Inside a gas flowmeter, a Pt100 chip has to pass heat to the thin steel sleeve round it. Design the piece that bridges the gap.

- Sleeve: 2.2 mm bore, closed below by a flat-ended stopper. Count heights from that stopper. Your piece is brazed into the bore in vacuum.
- Chip: 0.6 x 0.8 x 3 mm, centred 2.5 mm up, with a solderable back. It goes in from above after brazing, at about 290 °C, with its two wire legs upward.
- Heat: up to 1.4 W from the chip, while only 15 K separate sleeve and gas from each other. Little of that may be lost on the way.

The sleeve keeps the gas out. Service is at up to 200 °C. Two go into each meter, 6,000 a year. Assemblers work under a microscope and should not have to look for a right way up.

Heat decides the material. Between the chip's back, 2.4 mm², and the outside lie 0.57 mm of metal. In copper, 1.4 W costs about 0.9 K there; in stainless steel it would cost about 22 K, more than the whole 15. Oxygen-free copper also stands the vacuum braze.

The spacer is a 2.14 mm cylinder, which leaves 0.03 mm a side for the braze to fill. It is 5 mm long, so it covers the 3 mm chip with 1 mm to spare at each end.

A 1 mm square passage runs through it. The chip's back lies flat on one side of it, where a round hole would touch only along two edges. The passage is broached, after the rod has been turned and countersunk. Both ends have the same 1.6 mm countersink, which guides the chip in and lets the spacer go in either way up.

The model, in FreeCAD:

```python
"""Spacer. Heat bridge from a Pt100 to its sleeve. It slips in either way up, and braze fills the gap."""

import FreeCAD as App
import Part
from FreeCAD import Vector

SLEEVE_R = 1.5
SLEEVE_WALL = 0.4
POCKET_R = SLEEVE_R - SLEEVE_WALL
SPACER_R = POCKET_R - 0.03
SPACER_L = 5
PASSAGE = 1
PASSAGE_MOUTH = 1.6

spacer = Part.makeCylinder(SPACER_R, SPACER_L)

# 90 degree countersinks, as deep as their radius
mouth_r = PASSAGE_MOUTH / 2
spacer = spacer.cut(Part.makeCone(mouth_r, 0, mouth_r, Vector(0, 0, SPACER_L), Vector(0, 0, -1)))
spacer = spacer.cut(Part.makeCone(mouth_r, 0, mouth_r))

spacer = spacer.cut(Part.makeBox(PASSAGE, PASSAGE, SPACER_L, Vector(-PASSAGE / 2, -PASSAGE / 2, 0)))

result = spacer
Part.show(result)
```
